Three single-core 10 kV supply cables, 34 mm thick, climb into a substation's incoming cubicle and must be gripped on the way to their terminals, beside three surge arresters that need a footing; one shelf does both, 150 a year. Its top lies 430 mm above the cubicle's foot, between side walls 496 mm apart; from the cubicle's middle line and front, the cables rise 90 mm to the right at depths of 402, 612 and 822 mm, each in a snap-in gland for a 60 mm hole in 2 mm sheet, and the arresters, 1.4 kg each with an M12 thread in the base, stand 55 mm to the left at 335, 545 and 755 mm. A 16 mm earthing braid drops past at 930 mm, and a network fault peaking at 62.5 kA drives neighbouring cables apart along the depth with 1.8 kN at the shelf.

The fault force lies in the plane of the shelf, where even thin sheet is strong, and the arresters weigh little. So the shelf is 2 mm sheet steel, the thickness that the glands snap into, laser-cut and folded.

At a gland the fault presses on the edge of the hole with 1800 / (60 x 2) = 15 MPa. Between two cable holes 150 mm of sheet remain.

Both sides are folded down by 40 mm. These flanges lie flat on the cubicle's walls, where they are spot-welded, and pass the load into them as shear.

The arresters' holes are 13.5 mm, for M12 bolts from below, which also take the earth leads. The shelf runs from 220 to 900 mm deep: its rear edge stops 22 mm short of the earthing braid, which would otherwise need a hole of its own.

CAD program (build123d, mm):

```python
"""Incoming shelf. Its glands cleat the site cables just under their terminations."""

import math
from build123d import *

SHEET = 2
GROMMET_HOLE = 60
FLANGE = 40
HV_W = 500
HV_D = 980
PHASE_PITCH = 210
SWITCH_Y = 600
POLES = (-PHASE_PITCH, 0, PHASE_PITCH)
PHASE_Y = [SWITCH_Y + y for y in POLES]
BULKHEAD_Y = 220
INSULATOR_Y = -55
HV_ENTRY = (90, 12)
ARRESTER_X = -55
X, Y, Z = Vector(1, 0, 0), Vector(0, 1, 0), Vector(0, 0, 1)
CUT = Mode.SUBTRACT


def outline(points):
    """A closed sketch through (u, v) corners; (u, v, radius) is a rounded one."""
    spots, corners = [Vector(*p[:2]) for p in points], []
    for k, (point, at) in enumerate(zip(points, spots)):
        back, on = (spots[k - 1] - at).normalized(), (spots[(k + 1) % len(spots)] - at).normalized()
        radius, half = point[2] if len(point) > 2 else 0, math.radians(back.get_angle(on)) / 2
        reach = radius / math.tan(half)
        corners.append([at + back * reach, at + (back + on).normalized() * (radius / math.sin(half) - radius), at + on * reach] if radius else [at])
    sides = [Edge.make_line(a[-1], b[0]) for a, b in zip(corners[-1:] + corners, corners) if (b[0] - a[-1]).length > 1e-6]
    with BuildSketch() as sketch:
        make_face(sides + [Edge.make_three_point_arc(*corner) for corner in corners if len(corner) > 1])
    return sketch.sketch


def folded(points, t):
    """The section of a folded sheet: one face follows the points, the metal lies to their left. Inside radii are t, or a point's third number."""
    spots = [Vector(*p[:2]) for p in points]
    lefts = [Z.cross(b - a).normalized() for a, b in zip(spots, spots[1:])]
    near, far = [], []
    for point, at, a, b in zip(points, spots, lefts[:1] + lefts, lefts + lefts[-1:]):
        inside, turn = point[2] if len(point) > 2 else t, a.cross(b).Z
        radii = (0, 0) if abs(turn) < 1e-9 else (inside + t, inside) if turn > 0 else (inside, inside + t)
        other = at + (a + b) * (t / (1 + a.dot(b)))
        near.append((at.X, at.Y, radii[0]))
        far.append((other.X, other.Y, radii[1]))
    return outline(near + far[::-1])


def oblong(us, vs, radius=0):
    """A rectangle between two pairs of ends, with rounded corners."""
    return outline([(us[0], vs[0], radius), (us[1], vs[0], radius), (us[1], vs[1], radius), (us[0], vs[1], radius)])


def prism(sketch, axis, ends, mode=Mode.ADD):
    """Extrudes a sketch between two ends along X (drawn in y, z), Y (in x, z) or Z (in x, y)."""
    plane = Plane.YZ if axis == X else Plane.XZ if axis == Y else Plane.XY
    extrude(Pos(axis * ends[0]) * plane.location * sketch, ends[1] - ends[0], dir=axis, mode=mode)


def bosses(d, starts, along, length, mode=Mode.ADD):
    with Locations(*(Plane(start, z_dir=along) for start in starts)):
        Cylinder(d / 2, length, align=(Align.CENTER, Align.CENTER, Align.MIN), mode=mode)


def holes(d, starts, along, depth):
    if starts:
        bosses(d, starts, along, depth, CUT)


def cabinet_shelf(width, ys, *groups, t=SHEET, notch=None):
    """Its top is z = 0 and its flanges lie on the side webs; each group is a diameter and the (x, y) of its holes."""
    half = width / 2 - SHEET
    with BuildPart() as piece:
        prism(folded([(half, -FLANGE), (half, 0), (-half, 0), (-half, -FLANGE)], t), Y, ys)
        for d, spots in groups:
            holes(d, [(x, y, 0) for x, y in spots], -Z, t)
        if notch:
            prism(oblong(*notch, 4), Z, (-t, 0), CUT)
    return piece.part


fixings = [ARRESTER_X]
way = GROMMET_HOLE

cables = [(HV_ENTRY[0], y + HV_ENTRY[1]) for y in PHASE_Y]

result = cabinet_shelf(HV_W, (BULKHEAD_Y, HV_D - 80), (13.5, [(x, y + INSULATOR_Y) for x in fixings for y in PHASE_Y]), (way, cables))
```
